Close the underside of a small motion-sensor case that is worn on clothing. The datum is the middle of the underside, with the cable leaving toward −y.

The cover's opening is 27 × 37 mm, with the two corners at the cable's end cut off by 6.1 mm at 45° and all corners rounded to 2.5 mm. Two posts in the cover end 4.5 mm up, at x −9.5, y 14 and x 9.5, y −9, and have 1.7 mm pilot holes for 2.2 × 9.5 mm tapping screws, whose heads are 4.2 mm wide and 1.83 mm high. A 1 mm circuit board with 2.4 mm holes has to be clamped against them. The 4 mm cable runs 7.5 mm up, in a notch of the cover that is 3.2 mm wide and open downward at y −20. It may be tugged with about 35 N and must not drop out. A hook tape of 14 × 26 mm is glued on the middle of the underside. Eighty a year.

Three jobs meet here: shut the case, clamp the board and keep the cable in its notch. One sintered PA12 piece does all three, and 80 a year are too few for a mould.

The plate is 1.5 mm thick and 26.4 × 36.4 mm, which leaves 0.3 mm all round in the cover. Two posts of 6.4 mm rise to 3.5 mm, so the 1 mm board is gripped exactly at the cover's 4.5 mm.

The screws come from below through 2.4 mm holes. Their heads sink into recesses 4.6 mm wide and 2 mm deep, so nothing stands proud beside the tape, whose edges the recesses just clear.

At the cable's end a tongue 2.6 mm wide goes up into the notch and stops at 5.5 mm, the cable's underside. The notch's flanks hold the tug; the tongue only keeps the cable between them.

The model, in CadQuery:

```python
"""Sensor base."""

import cadquery as cq

CASE_W = 30
CASE_L = 40
CASE_WALL = 1.5
CASE_CORNER = 7
CASE_SPOUT_Z = 7.5
NODE_Y = 2.5
NODE_Z = 3.5
NODE_SCREW_Z = 2
NODE_HOLES = [(-9.5, 11.5), (9.5, -11.5)]
CABLE_D = 4
CABLE_GRIP = 0.4

x, y = CASE_W / 2, CASE_L / 2
inset = CASE_WALL + 0.3
half = CABLE_D / 2 - CABLE_GRIP - 0.3
holes = [(hx, hy + NODE_Y) for hx, hy in NODE_HOLES]

# a tongue shuts each notch, and keeps the cable in it
tongue = (
    cq.Workplane("XY", origin=(0, -y, 0))
    .box(2 * half, 2.2, CASE_SPOUT_Z - CABLE_D / 2, centered=(True, False, False))
)

result = (
    cq.Workplane("XY")
    .polyline([(-x, y), (-x, CASE_CORNER - y), (CASE_CORNER - x, -y), (x - CASE_CORNER, -y), (x, CASE_CORNER - y), (x, y)])
    .close()
    .offset2D(-inset)
    .extrude(CASE_WALL)
    .edges("|Z")
    .fillet(4 - inset)
    .union(tongue)
    .union(cq.Workplane("XY").pushPoints(holes).circle(3.2).extrude(NODE_Z))
    .cut(cq.Workplane("XY").pushPoints(holes).circle(2.3).extrude(NODE_SCREW_Z))
    .cut(cq.Workplane("XY").pushPoints(holes).circle(2.4 / 2).extrude(NODE_Z))
)
```
